Our robotic mower cuts with three small loose blades under a disc at 3,200 rpm. Design the blade; owners will replace it often, so it must be cheap.

Each hangs on a shoulder screw 63.5 mm from the spindle. The shoulder is 6 mm in diameter and 1 mm long, between the flat disc and a 10 mm head. The blade must swing freely on it and fold back when it hits a stone. The tips should sweep a circle of 180 mm; a fixed wall stands at 95 mm radius.

It works in wet grass with sand in it, and lies wet between runs. An owner should get a second life out of a dull blade without sharpening it. Volume for new machines: 90,000 a year.

The edge must stay sharp in sand and not rust, which points to a hardenable stainless steel: 420, blanked and pierced in one stroke, hardened to about 50 HRC and then ground.

The blade is 35 x 18 x 0.6 mm. The hole lies 9 mm from one end, so the other reaches 26 mm out and the corners sweep 180 mm. The 0.6 mm sheet has 0.4 mm of play on the shoulder, and the 6.3 mm hole 0.3 mm, so grit doesn't lock it.

It weighs about 2.6 g with its centre at 72 mm radius. At 335 rad/s it pulls 0.0026 x 0.072 x 335² = 21 N, only 6 MPa on the edge of the hole. So thickness is a matter of knocks, not of spin.

Both long edges are ground at 20 degrees. When one is dull, the owner turns the blade over and the fresh edge leads. Corners of 1 mm radius make it less nasty to handle.

CAD program (build123d, mm):

```python
"""Blade. The origin is the eye; both long edges are ground."""

import math
from build123d import *

BLADE_L = 35
BLADE_W = 18
BLADE_T = 0.6
BLADE_EYE = 9


def tan(degrees):
    return math.tan(math.radians(degrees))


BLADE_BEVEL, BLADE_LAND, BLADE_CORNER, BLADE_HOLE = 20, 0.05, 1, 6.3

run, half = (BLADE_T - BLADE_LAND) / tan(BLADE_BEVEL), BLADE_W / 2
with BuildPart() as blade:
    with BuildSketch():
        with Locations((BLADE_L / 2 - BLADE_EYE, 0)):
            RectangleRounded(BLADE_L, BLADE_W, BLADE_CORNER)
        Circle(BLADE_HOLE / 2, mode=Mode.SUBTRACT)
    extrude(amount=BLADE_T)
    with BuildSketch(Plane.YZ):
        Polygon((-half, 0), (half, 0), (half, BLADE_LAND), (half - run, BLADE_T), (run - half, BLADE_T), (-half, BLADE_LAND), align=None)
    extrude(amount=BLADE_L, both=True, mode=Mode.INTERSECT)

result = blade.part
```
